A reduction wheel for a servo, 5,000 a year. It has to turn round a fixed tower that stands on its own axis. z = 0 is the wheel's underside; mm.
- Tower: 7 across, top at z 3.55; the bush in it reaches z 3.65.
- Driving pinion: 12 teeth, module 0.3, 20 degrees, shift +0.8, 8.7 away, with teeth from z -0.25 to 1.35. Ratio 46:12.
- Shaft to be driven: 8 teeth, module 0.4, 25 degrees, shift +0.4, turned down to 3.6 across from z 3.7 to 5.8, full teeth above.
- Another pinion, 6.3 across, turns 8.7 away from z 1.4 upward. Other wheels turn below z -0.25 and above z 6.
- Torque 0.35 N m at stall; 1,390 rpm unloaded; greased.

The teeth are low and the shaft begins above the tower, so the wheel becomes a hat. It is turned from 16MnCr5, broached, hobbed and hardened.

The rim has 46 teeth with a shift of -0.8, which cancels the pinion's and keeps the 8.7 mm centres. It is 1.2 mm thick and lies inside the pinion's toothed length.

The crown is 9.6 mm outside and 7.6 mm inside. That leaves a 1 mm wall, 0.3 mm of air to the tower and 0.75 mm to the neighbouring pinion.

The roof is 2.1 mm thick, from z 3.7 to 5.8, and its hole has the shaft's own tooth form. It grips the shaft's tips by 0.01 mm, which centres the wheel, and is free on the flanks. A countersink leads the shaft in. Torque passes through the teeth, so the press can stay light.

The model, in CadQuery:

```python
"""Second wheel. A hat that goes over the tower."""

import cadquery as cq
from math import acos, atan2, cos, hypot, pi, radians, sin, tan

step_chamfer = 0.3


class Gear:
    def __init__(self, module, teeth, shift, tip_d, angle=20, backlash=0.02):
        self.module = module
        self.teeth = teeth
        self.shift = shift
        self.tip_d = tip_d
        self.angle = angle
        self.backlash = backlash

    @property
    def pitch_r(self):
        return self.module * self.teeth / 2

    @property
    def root_r(self):
        return self.pitch_r - (1.25 - self.shift) * self.module


class Stub:
    """A pinion's own teeth, turned down to go into its wheel, and the drilled pilot of the wheel's hole."""

    def __init__(self, d, pilot):
        self.d = d
        self.pilot = pilot

    @property
    def mouth(self):
        return self.d - stub_chamfer


second_wheel = Gear(0.3, 46, -0.8, 13.9)
second_pinion = Gear(0.4, 8, 0.4, 4.2, 25)
root_fillet = {20: 0.38, 25: 0.3}  # the hob's tip radius in modules, by pressure angle
bush_proud = 0.1
end_play = 0.05
hard_press = 0.01
second_stub = Stub(3.6, 2.7)
stub_play = 0.02
stub_chamfer = 0.15
stub_csk = 120
tower_z = 30.45
second_z, second_w, hat_d, hat_bore, hat_roof = 26.9, 1.2, 9.6, 7.6, 2.1
roof_z = tower_z + bush_proud + end_play


def toothed(gear, tip_d=None, play=0):
    """Involute teeth with the root fillets that the hob leaves, one tooth on +X; tip_d shortens them, play thickens them."""
    angle, step, tip, nose = radians(gear.angle), 2 * pi / gear.teeth, (tip_d or gear.tip_d) / 2, root_fillet[gear.angle] * gear.module
    thick = gear.module * (pi / 2 + 2 * gear.shift * tan(angle)) - (gear.backlash - play)
    nose_x = (pi * gear.module - thick) / 2 - (gear.pitch_r - gear.root_r) * tan(angle) - nose * (1 - sin(angle)) / cos(angle)

    def root(slope):
        """Radius and angle from the tooth's middle of what the hob's nose cuts where it has that slope."""
        x, y = nose_x + nose * sin(slope), gear.root_r + nose * (1 - cos(slope))
        lag = (gear.pitch_r - y) * tan(slope)
        return hypot(lag, y), step / 2 - (x - lag) / gear.pitch_r - atan2(lag, y)

    def flank(r):
        roll = acos(gear.pitch_r * cos(angle) / r)
        return r, thick / (2 * gear.pitch_r) + tan(angle) - angle - tan(roll) + roll

    def spots(polar, side, turn):
        return [(r * cos(turn + side * a), r * sin(turn + side * a)) for r, a in polar]

    hollow = [root((pi / 2 - angle) * k / 4) for k in (4, 3, 2)]
    rise = hollow[:1] + [flank(hollow[0][0] + (tip - hollow[0][0]) * k / 4) for k in range(1, 5)]
    outline = cq.Workplane("XY")
    for k in range(gear.teeth):
        turn = k * step
        outline = (
            outline.spline(spots(rise, -1, turn))
            .threePointArc((tip * cos(turn), tip * sin(turn)), spots(rise, 1, turn)[-1])
            .spline(spots(rise[::-1], 1, turn))
            .spline(spots(hollow + [(gear.root_r, step / 2)], 1, turn) + spots(hollow[::-1], -1, turn + step))
        )
    return outline.close()


def stub_hole(gear, stub, depth):
    """The broached hole in a wheel: centred by a light press on the stub's tips, free on its flanks, clear of its root fillets."""
    return toothed(gear, stub.d - hard_press, stub_play).extrude(depth)


height = roof_z + hat_roof - second_z
result = (
    cq.Workplane("XY")
    .circle(hat_d / 2)
    .extrude(height)
    .faces(">Z")
    .edges()
    .chamfer(step_chamfer)
    .union(toothed(second_wheel).extrude(second_w))
    .faces("<Z")
    .workplane(origin=(0, 0, 0))
    .hole(hat_bore, height - hat_roof)
    .faces(">Z")
    .workplane(origin=(0, 0, height))
    .cskHole(second_stub.pilot, second_stub.mouth, stub_csk)
    .cut(stub_hole(second_pinion, second_stub, hat_roof).translate((0, 0, height - hat_roof)))
)
```
